Each side of a walking toy has two layers of linkage. This part stands between them, carries the outer layer's pivots and guides its crank. Distances are outward from the case's side face, heights from the crank axis.

- Case: two hollow posts, 16 mm before and behind the axis and level with it, 4.6 mm at the root and 4.4 mm at their ends at 12.8. Each takes a 1.7 mm screw, 16 long, with a 5.8 mm washer head. The case's side face is flat down to −12.6, where its chamfer begins.
- Inner linkage: below a height of 20 it moves up to 11.0, and its hubs on the case's posts reach 11.45; its eye on the crank pin swings down to −11.4; it must stay visible.
- Outer linkage: begins at 14.4. Its two rockers turn in line with the case's posts, in bores tapering from 4.35 to 4.15 mm, from 14.15 to 22.8.
- Crank disc: 22.2 mm diameter with a 20.4 mm step on its outer 0.8 mm, from 11.6 to 13.9; it must not escape outward.
- Design load on a pivot: 17 N.
- One design for left and right; 400,000 a year.

The frame has 3.4 mm between the two linkages, but only 2.7 at the posts. I use 2.4 of it, from 11.6 to 14.0, and mould it in see-through grey polycarbonate so that the inner linkage shows through.

A ring of 22.4 mm guides the disc with 0.2 mm of play, and a 0.8 mm lip of 20.6 mm bore keeps it from moving outward. About 2 mm of wall remains round the ring at its thinnest.

The outer posts grow from the plate in line with the case's. They taper from 4.2 to 4.0 mm, which is both draft and fit for the rockers, and stand 0.15 mm proud of them. Behind each is a socket 1.2 mm deep for the case's post. One long screw through both clamps the frame and retains the rocker.

Two posts on one level line resist tipping poorly, so a brace of 8 × 1.4 mm reaches back to the case at the bottom. It passes 0.4 mm below the inner linkage's lowest swing, so its end, 1.2 mm thick after draft, bears on the case's flat with only its upper 0.7 mm. The outline is symmetrical fore and aft, so the same moulding fits both sides. The upper edges are chamfered 0.6 mm to guide passing elbows.

CAD program (FreeCAD, mm):

```python
"""Side frame."""

import math
import FreeCAD as App
import Part
from FreeCAD import Vector

CRANK = 8
POST_Y = 2 * CRANK
PLAY = 0.2
LEAD = 0.3  # lead-in chamfer
DRAFT = 1
FRAME_X = (24.6, 27)
RETURN_D, RETURN_LIP_D, LIP_T = 22.2, 20.4, 0.8
POSTS = {"inner": (13, 4.6, 25.8, 4.4), "outer": (FRAME_X[1], 4.2, 35.95, 4)}  # on the case and on the side frame: from z and diameter, to z and diameter
SOCKET_PLAY = 0.04  # of the case's posts in the side frame
SIDE_FRAME = [(4.5, -13.2), (10.5, -9.4), (18, -2.9), (19.4, -1), (19.4, 1), (18, 2.9), (9, 11.6), (4, 13.4)]  # half outline about the crank axis
BRACE_W, BRACE_T = 8, 1.4
FRAME_EDGE = 0.6  # chamfer that guides the elbows past the frame
CASE_HALF = 13
CLEAR_D = 1.9


def outline(points, z):
    """A closed wire through the (x, y) points at height z."""
    return Part.makePolygon([Vector(x, y, z) for x, y in [*points, points[0]]])


def both_sides(half):
    return [*half, *[(-x, y) for x, y in reversed(half)]]


def inset(points, distance):
    """A convex, counterclockwise outline with its sides moved inward."""
    normals = [Vector(b[1] - a[1], a[0] - b[0], 0).normalize() for a, b in zip(points, [*points[1:], points[0]])]
    corners = []
    for (x, y), m, n in zip(points, [normals[-1], *normals[:-1]], normals):
        step = (m + n) * (distance / (1 + m.dot(n)))
        corners.append((x - step.x, y - step.y))
    return corners


def drafted_plate(points, z0, z1, draft):
    """A plate with flat sides that lean inward from z0 to z1."""
    top = inset(points, (z1 - z0) * math.tan(math.radians(draft)))
    faces = [Part.Face(outline(points[::-1], z0)), Part.Face(outline(top, z1))]
    for i in range(len(points)):
        a, b = Vector(*points[i - 1], z0), Vector(*points[i], z0)
        c, d = Vector(*top[i], z1), Vector(*top[i - 1], z1)
        faces.append(Part.Face(Part.makePolygon([a, b, c, d, a])))
    shell = Part.makeShell(faces)
    if shell.Volume < 0:  # the faces must point outward for the chamfer
        shell.reverse()
        shell = Part.makeShell(shell.Faces)
    return Part.makeSolid(shell)


def turned(*profile):
    """A solid of revolution about z from (radius, z) points."""
    wire = Part.makePolygon([Vector(r, 0, z) for r, z in [*profile, profile[0]]])
    return Part.Face(wire).revolve(Vector(0, 0, 0), Vector(0, 0, 1), 360)


def peg(d0, z0, d1, z1, lead=0):
    """A cone from z0 up to z1, with a lead-in at its z1 end."""
    tip = [(d1 / 2, z1 - lead), (d1 / 2 - lead, z1)] if lead else [(d1 / 2, z1)]
    return turned((0, z0), (d0 / 2, z0), *tip, (0, z1))


def bore(d0, z0, d1, z1, lead=LEAD):
    """A blind hole from z0 up to z1, with a lead-in at its mouth."""
    return turned((0, z0), (d0 / 2 + lead, z0), (d0 / 2, z0 + lead), (d1 / 2, z1), (0, z1))


def post_d(bank, x):
    x0, d0, x1, d1 = POSTS[bank]
    return d0 + (d1 - d0) * (x - x0) / (x1 - x0)


def make_side_frame():
    """x is along the robot and y is up, both from the crank axis; z is outward, and the case's side face is at z = 13."""
    back, face = FRAME_X
    low = SIDE_FRAME[0][1]
    plate = drafted_plate(both_sides(SIDE_FRAME), back, face, DRAFT)
    edges = [e for e in plate.Edges if abs(e.Vertexes[0].Z - e.Vertexes[-1].Z) < 1e-4 and e.CenterOfMass.y > 5]
    plate = plate.makeChamfer(FRAME_EDGE, edges)

    y0 = low + 0.05
    root = both_sides([(BRACE_W / 2, y0), (BRACE_W / 2, y0 + BRACE_T)])
    end = inset(root, (back - CASE_HALF) * math.tan(math.radians(DRAFT / 2)))
    brace = Part.makeLoft([outline(root, back), outline(end, CASE_HALF)], True, True)

    ring, lip = (RETURN_D + PLAY) / 2, (RETURN_LIP_D + PLAY) / 2
    solids = [brace]
    holes = [turned((0, back), (ring + LEAD, back), (ring, back + LEAD), (ring, face - LIP_T), (lip, face - LIP_T), (lip, face), (0, face))]
    (x0, d0, x1, d1), seat = POSTS["outer"], POSTS["inner"][2]
    for x in (POST_Y, -POST_Y):  # a screw through each outer post clamps its socket on the case's post
        at = Vector(x, 0, 0)
        solids.append(peg(d0, x0, d1, x1, LEAD).translated(at))
        holes.append(bore(post_d("inner", back) + SOCKET_PLAY, back, post_d("inner", seat) + SOCKET_PLAY, seat).translated(at))
        holes.append(peg(CLEAR_D + 0.2, seat, CLEAR_D, x1).translated(at))

    frame = plate.multiFuse(solids).removeSplitter()
    for hole in holes:
        frame = frame.cut(hole)
    return frame.removeSplitter()


result = make_side_frame()
Part.show(result)
```
